This part is the base of a hand-cranked car jack and stands on firm, level ground.

- Two pivot pins lie across it, 54 mm above the ground and 15 mm either side of its centre. Each pin is 10 mm thick at one end and 8 mm at the other.
- Two arms turn on the pins. They are 39.6 mm wide outside, reach up to 19 mm below the pins, and leave through opposite ends at 9 to 59 degrees above horizontal.
- The saddle above comes down to 80 mm over the ground.
- The jack stows in a pocket 100 mm wide.
- Load: up to 8 kN downward in all. Each arm can push on its pin with 12.4 kN along its length when the jack is low.
- It must resist tipping sideways.
- It gets wet and gritty, then lies in a damp boot for years.
- 200,000 a year.

The foot has to hold two pins in double support and spread 8 kN on the ground. A U pressed from 2.5 mm S355 does both in one piece: two walls for the pins and a closed sole between them. At 200,000 a year it earns its own dies for blanking, pressing, trimming and piercing.

The walls are 40.2 mm apart inside, which leaves 0.3 mm each side of the arms. The ends stay open for the arms to swing out. The foot is 133 mm long and widens from 45.2 mm at the middle to 90 mm at its ends, against tipping. Its lower edges are bent to a 6.5 mm radius, so the flat that stands on the ground is 32 mm wide at the middle and 74 mm at the ends. The flare starts through a 45 mm radius, because the wall stretches there in the press.

The walls are trapezoids 70 mm high, below the saddle. The pin holes are 10.1 mm in one wall and 8.1 mm in the other, pierced after forming so that they line up. The smaller one is worst loaded: 6.2 kN / (8 x 2.5 mm) = 310 MPa, under the steel's 355. Black paint protects it.

CAD program (CadQuery, mm):

```python
"""Foot."""

from math import sqrt
import cadquery as cq

PIVOT_X, PIVOT_Z = 15, 54  # foot rivets
RIVET_PLAY = 0.1
GAP = 0.3
LOWER_T = 3
FOOT_T = 2.5
BRACKET_R = 6.5
UPPER_W = 33  # over the jack's upper arms, which nest in the lower ones
LOWER_W = UPPER_W + 2 * (GAP + LOWER_T)
FOOT_W = LOWER_W + 2 * (GAP + FOOT_T)
FOOT_L, FOOT_H, FOOT_TOP, FOOT_HEEL = 133, 70, 74, 20
FOOT_TOP_R, FOOT_HEEL_R = 14, 25
FLARE_W, FLARE_FROM, FLARE_R = 90, 33, 45  # the sole widens toward its ends
OVERRUN = 15  # the foot's form reaches so far past the trimmed rim
RIVET_D = 10
TAIL_D = 8


def foot_form(inset):
    """The foot's outside as a solid, or with an inset of one thickness its inside."""
    slope = (FLARE_W - FOOT_W) / (FOOT_L - 2 * FLARE_FROM)
    reach = FOOT_L / 2 + OVERRUN
    waist = FOOT_W / 2 - inset
    knee = FLARE_FROM + inset * (sqrt(1 + slope**2) - 1) / slope
    end = waist + (reach - knee) * slope
    edge = [(-reach, end), (-knee, waist), (knee, waist), (reach, end)]
    return (
        cq.Workplane("XY", origin=(0, 0, inset))
        .polyline(edge + [(x, -y) for x, y in edge[::-1]])
        .close()
        .extrude(FOOT_H + OVERRUN - inset)
        .edges("|Z and (not <X) and (not >X)")
        .fillet(FLARE_R + inset)
        .edges("<Z and (not <X) and (not >X)")
        .fillet(BRACKET_R - inset)
    )


def bracket_holes(width, z):
    """Rivet holes for the pivot pins: the shank passes the near wall, the tail the far one."""
    pivots = [(-PIVOT_X, z), (PIVOT_X, z)]
    return (
        cq.Workplane("XZ")
        .pushPoints(pivots)
        .circle((RIVET_D + RIVET_PLAY) / 2)
        .extrude(width)
        .pushPoints(pivots)
        .circle((TAIL_D + RIVET_PLAY) / 2)
        .extrude(-width)
    )


outside, inside, holes = foot_form(0), foot_form(FOOT_T), bracket_holes(FOOT_W, PIVOT_Z)

half = [(FOOT_L / 2, -1), (FOOT_L / 2, FOOT_HEEL), (FOOT_TOP / 2, FOOT_H)]
side = (
    cq.Workplane("XZ", origin=(0, FLARE_W, 0))
    .polyline(half + [(-x, z) for x, z in half[::-1]])
    .close()
    .extrude(2 * FLARE_W)
    .edges("|Y")
    .edges(">>Z[1]")
    .fillet(FOOT_HEEL_R)
    .edges("|Y and >Z")
    .fillet(FOOT_TOP_R)
)

result = outside.cut(inside).intersect(side).cut(holes)
```
